Two of these carry the three rollers of a pump rotor, one at each end, so we need 3,000 a year. Take the shaft axis as centre and the shaft's 14 mm shoulder as z 0, in mm.

Beyond the shoulder the shaft is 10.03 in diameter for 3.4. Three roller axles lie 18 from the centre, 120° apart, with ends of 4.02 diameter; their shoulders are also at z 0. Disc, shaft and axles must turn as one. The rollers reach 26 from the centre and squeeze a tube there, which the disc must not touch. Outside, the disc runs in a 50 mm round recess whose floor is at z 3.5.

A roller is pushed inward with up to 200 N, shared by both discs. The drive gives up to 2 N·m. A burst tube can wet everything.

A flat stainless 304 disc, 3 mm thick, is all this needs. It is laser cut with undersized holes, which are then reamed in one jig so that the three axles stay parallel to the shaft.

The 10 mm bore presses onto the shaft with 0.03 mm of interference, and the 4 mm holes onto the axles with 0.02 mm. That saves screws and keys. With 100 N on one axle end, the hole's wall sees 100 / (4 × 3) = 8 MPa, which is little for this steel.

The outside is 47 mm. It leaves 3.5 mm of metal beyond the axle holes, stays 2.5 mm inside the rollers' reach, and clears the recess by 1.5 mm all round. At 3 mm thick the disc runs 0.5 mm off the recess floor.

CAD program (CadQuery, mm):

```python
"""Rotor disc."""

import cadquery as cq

TRACK_R = 30
PINCH = 4
ROLLER_D = 16
ROLLERS = 3
ORBIT = TRACK_R - PINCH - ROLLER_D / 2
DISC_D = 47
DISC_T = 3
DISC_BORE = 10
AXLE_END = 4

disc = (
    cq.Workplane("XY")
    .circle(DISC_D / 2)
    .circle(DISC_BORE / 2)
    .polarArray(ORBIT, 90, 360, ROLLERS)
    .circle(AXLE_END / 2)
    .extrude(DISC_T)
)

result = disc
```
